Hinged together by the hundred, these links form the track of a small indoor robot. Hinge axes are 7.9 mm apart, on steel pins 1.5 mm thick and 41.6 mm long, each with a 1.6 mm knurl over 2.7 mm at one end. Measured from the track's centreline, wheels roll inside it on 2 mm discs whose inner faces are at ±8.5 mm, 1.8 mm from the hinge line; sprocket discs, also 2 mm, are centred at ±15 mm, with tooth gaps of 1.95 mm radius. A fixed plate stands 27.6 mm to one side. The track must stay on its wheels in turns, grip sills, and bend 29 degrees a hinge round the wheels. It pulls 40 N at most. Students replace links by hand. 156,000 a year.

Such a quantity pays for a mould, and acetal runs on steel pins without grease. The mould parts on the plane of the hinges, so the round 3.6 mm knuckles release both ways; a slide at each side forms the pin holes.

The link is 42 mm wide. Its leading knuckles hold the pin in 1.55 mm holes, where the knurl bites; the trailing ones turn on it in 1.7 mm holes, set in 0.1 mm so that the pulled track keeps its 7.9 mm pitch. At 40 N the trailing knuckles see about 1.5 MPa.

Two tapered horns, 4.8 mm high, run between the wheel discs with 0.4 mm of room each side. Tooth windows are 2.8 mm wide and flare to 4 mm toward the sprocket, to lead in a tooth that comes off centre. A cleat 3.4 mm high crosses the outer face for grip, backed by thin ribs.

CAD program (FreeCAD, mm):

```python
"""Track link. Hinges along y at x = -+ half a pitch; the cleat points to +z, the guide horns to -z."""

import math

import FreeCAD as App
import Part
from FreeCAD import Vector

DISC_T = 2
LINK_PITCH = 7.9
LINK_W = 42
KNUCKLE_R, KNUCKLE_PLAY = 1.8, 0.25
HINGE_HOLES = [1.7, 1.55]  # the trailing knuckles turn on the pin; the leading ones hold it straight across the link
KNUCKLE_EDGES = [3.6, 12.3, 17.7]
CLEAT_H, CLEAT_TOP, CLEAT_FOOT, CLEAT_L = 3.4, (-3.9, -2.3), (-4.5, -0.7), 40
RIB_T, RIB_H = 0.9, 2.4
HORN_Y, HORN_H, HORN_T, HORN_L, HORN_TIP = 7.2, 4.8, 1.8, 3.8, (2.2, 1.3)
TOOTH_WINDOW, WINDOW_MOUTH = 2.8, 4  # the flared mouth leads in a tooth that comes 1 off centre
PIN_D = 1.5
HINGE_X = [(HINGE_HOLES[0] - PIN_D - LINK_PITCH) / 2, LINK_PITCH / 2]  # the trailing hole is set in to take up its play
SPROCKET_GAP = 28


def polygon(points):
    """A closed wire through the points."""
    return Part.makePolygon(points + points[:1])


def across(y, points, length):
    """A prism across the track link, with its (x, z) profile at y, that extends toward -y."""
    profile = polygon([Vector(x, y, z) for x, z in points])
    return Part.Face(profile).extrude(Vector(0, -length, 0))


def knuckle_spans():
    """Where the leading and the trailing knuckles lie across the link, as (from, to)."""
    middle, inner, outer = KNUCKLE_EDGES
    side = KNUCKLE_PLAY / 2
    leading = [(middle + side, inner - side), (outer + side, LINK_W / 2)]
    trailing = [(inner + side, outer - side)]
    both_sides = lambda spans: spans + [(-b, -a) for a, b in spans]
    return both_sides(leading), both_sides(trailing) + [(side - middle, middle - side)]


def knuckle(x, start, end):
    """A knuckle around the hinge at x, with its half of the floor."""
    out = math.copysign(KNUCKLE_R, x)
    bottom, inside = Vector(x, end, -KNUCKLE_R), Vector(x - out, end, 0)
    floor = Part.makePolygon([inside, Vector(0, end, 0), Vector(0, end, -KNUCKLE_R), bottom])
    barrel = Part.Arc(bottom, Vector(x + out, end, 0), inside).toShape()
    return Part.Face(Part.Wire(floor.Edges + [barrel])).extrude(Vector(0, start - end, 0))


def tooth_window():
    """The room for a tooth between two knuckles, flared toward the sprocket."""
    half = LINK_PITCH / 2
    y = WINDOW_MOUTH / 2
    # The sloping side leaves the knuckle just above the hinge axis
    dx = CLEAT_TOP[1] - (KNUCKLE_R - half)
    t = -2 * KNUCKLE_R * dx / (dx**2 + CLEAT_H**2)
    meet = Vector(KNUCKLE_R - half + t * dx, y, t * CLEAT_H)
    bottom = Vector(-half, y, -KNUCKLE_R)
    d = KNUCKLE_R * math.sqrt(0.5)
    sides = Part.makePolygon([
        bottom,
        Vector(half, y, -KNUCKLE_R),
        Vector(half, y, CLEAT_H),
        Vector(CLEAT_TOP[1], y, CLEAT_H),
        meet,
    ])
    arc = Part.Arc(meet, Vector(d - half, y, -d), bottom).toShape()
    window = Part.Face(Part.Wire(sides.Edges + [arc])).extrude(Vector(0, -WINDOW_MOUTH, 0))
    side = [(WINDOW_MOUTH / 2, -KNUCKLE_R), (TOOTH_WINDOW / 2, 0), (TOOTH_WINDOW / 2, CLEAT_H)]
    outline = side + [(-y, z) for y, z in side[::-1]]
    flare = Part.Face(polygon([Vector(-LINK_PITCH, y, z) for y, z in outline]))
    return window.common(flare.extrude(Vector(2 * LINK_PITCH, 0, 0)))


half, room = LINK_PITCH / 2, KNUCKLE_R + KNUCKLE_PLAY
(leading, trailing), window = knuckle_spans(), tooth_window()

# Cleat with sloping ends, bridging the knuckles of the link behind
cleat_profile = [(CLEAT_FOOT[0], 0), (CLEAT_FOOT[1], 0), (CLEAT_TOP[1], CLEAT_H), (CLEAT_TOP[0], CLEAT_H)]
cleat = across(CLEAT_L / 2, cleat_profile, CLEAT_L)
top = CLEAT_L / 2 - CLEAT_H / math.tan(math.radians(70))
ends = Part.Face(polygon([
    Vector(-LINK_PITCH, -CLEAT_L / 2, 0),
    Vector(-LINK_PITCH, CLEAT_L / 2, 0),
    Vector(-LINK_PITCH, top, CLEAT_H),
    Vector(-LINK_PITCH, -top, CLEAT_H),
])).extrude(Vector(2 * LINK_PITCH, 0, 0))
cleat = cleat.common(ends)
cleat = cleat.cut(Part.makeCylinder(room, LINK_W, Vector(-half, -LINK_W / 2, 0), Vector(0, 1, 0)))

# Floor and knuckles
parts = [Part.makeBox(LINK_PITCH - 2 * room, LINK_W, KNUCKLE_R, Vector(room - half, -LINK_W / 2, -KNUCKLE_R))]
for x, spans in ((half, leading), (-half, trailing)):
    for start, end in spans:
        parts.append(knuckle(x, start, end))
        if x < 0:
            parts.append(across(end, cleat_profile, end - start))

# Ribs from the cleat to both ends of each inner leading knuckle, and to the inner end of each outermost one
for y in [y for start, end in leading for y in (start + RIB_T, end) if abs(y) < CLEAT_L / 2]:
    parts.append(across(y, [(room - half, 0), (half, 0), (half, KNUCKLE_R - 0.3), (room - half, RIB_H)], RIB_T))

# Guide horns, which run between the discs of the wheels
for y in (HORN_Y, -HORN_Y):
    sections = []
    for length, width, z in ((HORN_L, HORN_T, -KNUCKLE_R), (*HORN_TIP, -KNUCKLE_R - HORN_H)):
        sections.append(polygon([
            Vector(-length / 2, y - width / 2, z),
            Vector(length / 2, y - width / 2, z),
            Vector(length / 2, y + width / 2, z),
            Vector(-length / 2, y + width / 2, z),
        ]))
    parts.append(Part.makeLoft(sections, True, True))

link = cleat.multiFuse(parts).removeSplitter()

# Windows for the sprocket teeth, and the hinge holes
for side in (1, -1):
    link = link.cut(window.translated(Vector(0, side * (SPROCKET_GAP + DISC_T) / 2, 0)))
for x, hole in zip(HINGE_X, HINGE_HOLES):
    link = link.cut(Part.makeCylinder(hole / 2, LINK_W, Vector(x, -LINK_W / 2, 0), Vector(0, 1, 0)))

result = link.removeSplitter()
Part.show(result)
```
